- Anchors the inlet end of an air bellows behind a knuckle, on a soft glove, and shields the inlet.
- Datum: midway between two fastening hooks, on the glove's cloth; x to the fingertip.
- The bellows' axis is 15.5 mm above the cloth. Its inlet has a shoulder at x = 5.5, a neck of 7 mm diameter back to 3.5, a bead of 11 mm diameter back to 2, and a 4.8 mm barb back to -3.5. A 7 mm rubber tube is pushed on the barb afterwards.
- The bellows is finished before this part goes on.
- The hooks are 5 mm long, with outer faces 6.8 mm off centre. They catch 2.5 mm above the cloth. They thin from 1.2 mm at the root to 0.9 mm at the barbs, their barbs stand out 0.6 mm, and their heads end 1.3 mm above the catch.
- A 2 mm cloth layer begins at x = 6. On the index finger it also lies beside the part, from x = -1 forward and y = 9.5 outward, on the thumb's side.
- The axis of the next bellows comes within 19.3 mm, and carries the same part.
- Push 15.3 N backward, pull 17 N forward.
- 250,000 a year.

Because the bellows arrives complete, it must enter from the side. The front wall, 1.8 mm thick, is a fork: a 7.1 mm seat behind a 6.2 mm throat, which the soft neck squeezes through. The shoulder pushes on its front face and the bead pulls on its back.

The barb enters through a flank window, 5.5 mm high. Once the 7 mm tube is on, it can't go back out. Both flanks have such a window.

ABS is injection moulded, with slides for the windows and hook slots. The barrel is 18.5 mm across, just inside the spacing to its neighbour, and 21 mm long.

The foot reaches 7.5 mm behind the hooks, so the push loads them with 15.3 × 15.5 / 7.5 = 32 N. Only 4.5 mm lies in front, clear of the cloth layer. The pull therefore puts 59 N on them, and that needs a test.

CAD program (FreeCAD, mm):

```python
"""Base sleeve. Takes the bellows' thrust behind the knuckle, and guards its inlet. Its hooks stand far before its heel.

z = 0 is 2 mm above the datum, level with the top of the cloth layer in front; the foot stands on the cloth at z = -2.
"""

import math
import FreeCAD as App
import Part
from FreeCAD import Vector

AXIS_H = 13.5  # the bellows' axis above z = 0
ROOT_D = 9.5
NECK_D = 7
KNOB_D = 11
BEAD_L = 1.5
DRAFT = 1
WALL = 1.8
PLAY = 0.2  # between mouldings
CLIP_W = 17
MOUTH_FLARE = 8
FORK_THROAT = 6.2
SEAT_PLAY = 0.05
CAP_BACK = 4.5
CAP_FRONT = 7.5
SLEEVE_D, SLEEVE_L = 18.5, 21
SLEEVE_NOSE, SLEEVE_FOOT, SLEEVE_FOOT_H, FOOT_LEAN = 5.5, 18, 11, 7  # its front face before its hooks; its foot
SLOT_L, SLOT_H = 14, 5.5
FLOOR, FOOT_WALL = 2.5, 1.4
SNAP_T = 1
SNAP_BARB = 0.5
SNAP_PLAY = 0.1
ANCHOR_HOOKS = (5, 6.8)
CLOTH = 2


def tapered(points, along, taper):
    """A polygon drawn out along a vector; a positive taper narrows it."""
    grow = -along.Length * math.tan(math.radians(taper))
    following = points[1:] + points[:1]
    normal = Vector()
    for p, q in zip(points, following):
        normal += (p - points[0]).cross(q - points[0])
    normal.normalize()
    outward = [(q - p).cross(normal).normalize() for p, q in zip(points, following)]
    end = []
    for i, p in enumerate(points):
        a, b = outward[i - 1], outward[i]
        end.append(p + along + (a + b) * (grow / (1 + a.dot(b))))
    wires = [Part.makePolygon(ring + ring[:1]) for ring in (points, end)]
    return Part.makeLoft(wires, True, True)


def tapered_round(radius, start, length, taper):
    """A circle round the bellows' axis, drawn out along x from start; its seam lies toward -y."""
    radii = [radius, radius - abs(length) * math.tan(math.radians(taper))]
    if length < 0:
        radii.reverse()
    base = Vector(min(start, start + length), 0, AXIS_H)
    cone = Part.makeCone(radii[0], radii[1], abs(length), base, Vector(1, 0, 0))
    cone.rotate(base, Vector(1, 0, 0), 90)
    return cone


def keyhole(neck, gap):
    """A seat round the bellows' axis, and a throat that flares out of it toward -y."""
    seat, throat, reach = neck / 2 + SEAT_PLAY, gap / 2, CLIP_W * 0.7
    start = math.sqrt(seat ** 2 - throat ** 2)
    mouth = throat + (reach - start) * math.tan(math.radians(MOUTH_FLARE))
    outline = [(0, throat), (-start - 0.3, throat), (-reach, mouth), (-reach, -mouth), (-start - 0.3, -throat), (0, -throat)]
    return seat, outline


def hook_slots(hooks, base=0):
    """Through a foot's floor, with room for the hooks to spring in; each opens out below as a lead-in."""
    length, outer = hooks
    width = SNAP_T + SNAP_BARB + 2 * SNAP_PLAY
    x, z = (length + PLAY) / 2, base + FLOOR + SNAP_PLAY
    slots = []
    for side in (-1, 1):
        y = side * (outer + SNAP_PLAY - width / 2)
        low, high = y - width / 2, y + width / 2
        points = [Vector(-x, low, z), Vector(x, low, z), Vector(x, high, z), Vector(-x, high, z)]
        slots.append(tapered(points, Vector(0, 0, -FLOOR - 2 * SNAP_PLAY), -2 * DRAFT))
    return slots


def fork(rear, length):
    """The keyhole through an end wall, from that x onward."""
    seat, outline = keyhole(NECK_D, FORK_THROAT)
    throat = tapered([Vector(rear, y, AXIS_H + z) for y, z in outline], Vector(length, 0, 0), -DRAFT)
    return tapered_round(seat, rear, length, -DRAFT).fuse(throat)


def knob_window(rear, length, start):
    """Lets the bead in through the flank, from y = -start outward."""
    front, half = rear + length + 2 * PLAY, KNOB_D / 2 + PLAY
    points = [
        Vector(rear, -start, AXIS_H - half),
        Vector(front, -start, AXIS_H - half),
        Vector(front, -start, AXIS_H + half),
        Vector(rear, -start, AXIS_H + half),
    ]
    return tapered(points, Vector(0, -2 * SLEEVE_D, 0), -DRAFT / 2)


def rounded_slot(y, grow):
    """The slot's outline at that y, grown all round."""
    radius = 0.8
    x, z = SLOT_L / 2 - radius, SLOT_H / 2 - radius
    arcs = []
    for i, (sx, sz) in enumerate([(1, 1), (-1, 1), (-1, -1), (1, -1)]):
        centre = Vector(SLEEVE_NOSE - SLEEVE_L / 2 + sx * x, y, AXIS_H + sz * z)
        angles = [math.radians(90 * i + a) for a in (0, 45, 90)]
        arcs.append([centre + Vector(math.cos(a), 0, math.sin(a)) * (radius + grow) for a in angles])
    edges = []
    for arc, following in zip(arcs, arcs[1:] + arcs[:1]):
        edges.append(Part.Arc(*arc).toShape())
        edges.append(Part.LineSegment(arc[2], following[0]).toShape())
    return Part.Wire(edges)


def sleeve_slot(side):
    """A window in the sleeve's flank; the bellows' barb comes in through one of them."""
    start = -side * SLEEVE_D / 4
    inner = rounded_slot(start, 0)
    outer = rounded_slot(start - side * SLEEVE_D, SLEEVE_D * math.tan(math.radians(DRAFT)))
    return Part.makeLoft([inner, outer], True, True)


def sleeve_room():
    return tapered_round(SLEEVE_D / 2 - WALL, SLEEVE_NOSE - WALL, WALL - SLEEVE_L, -DRAFT / 2)


def sleeve_openings():
    """The window in the closed flank; that in the open one; the fork; the slots for the hooks."""
    bead = knob_window(SLEEVE_NOSE - WALL - BEAD_L - 2 * PLAY, BEAD_L, ROOT_D / 4)
    return [sleeve_slot(-1), sleeve_slot(1), bead, fork(SLEEVE_NOSE - WALL - 0.2, 2 * WALL), *hook_slots(ANCHOR_HOOKS, -CLOTH)]


cuts = [sleeve_room(), *sleeve_openings()]
side, floor, roof = SLEEVE_FOOT / 2 - FOOT_WALL, FLOOR - CLOTH, AXIS_H - SLEEVE_D / 2

barrel = tapered_round(SLEEVE_D / 2, 0, SLEEVE_NOSE, DRAFT / 2)
barrel_rear = tapered_round(SLEEVE_D / 2, 0, SLEEVE_NOSE - SLEEVE_L, DRAFT / 2)

half = SLEEVE_FOOT / 2
top = half - SLEEVE_FOOT_H * math.tan(math.radians(FOOT_LEAN))
foot = [
    Vector(0, -half, -CLOTH),
    Vector(0, half, -CLOTH),
    Vector(0, top, SLEEVE_FOOT_H - CLOTH),
    Vector(0, -top, SLEEVE_FOOT_H - CLOTH),
]
sleeve = barrel.multiFuse([
    barrel_rear,
    tapered(foot, Vector(CAP_BACK, 0, 0), DRAFT),
    tapered(foot, Vector(-CAP_FRONT, 0, 0), DRAFT),
]).removeSplitter()

# the foot is cored out above its floor
core = [
    Vector(0, -side, floor),
    Vector(0, side, floor),
    Vector(0, side - 0.8, roof + 2),
    Vector(0, side / 3, roof),
    Vector(0, -side / 3, roof),
    Vector(0, 0.8 - side, roof + 2),
]
core_front = tapered(core, Vector(CAP_FRONT, 0, 0), -DRAFT)
core_rear = tapered(core, Vector(-CAP_FRONT, 0, 0), -DRAFT)
sleeve = sleeve.cut(core_front.fuse(core_rear))

for opening in cuts:
    sleeve = sleeve.cut(opening)

result = sleeve.removeSplitter()
Part.show(result)
```
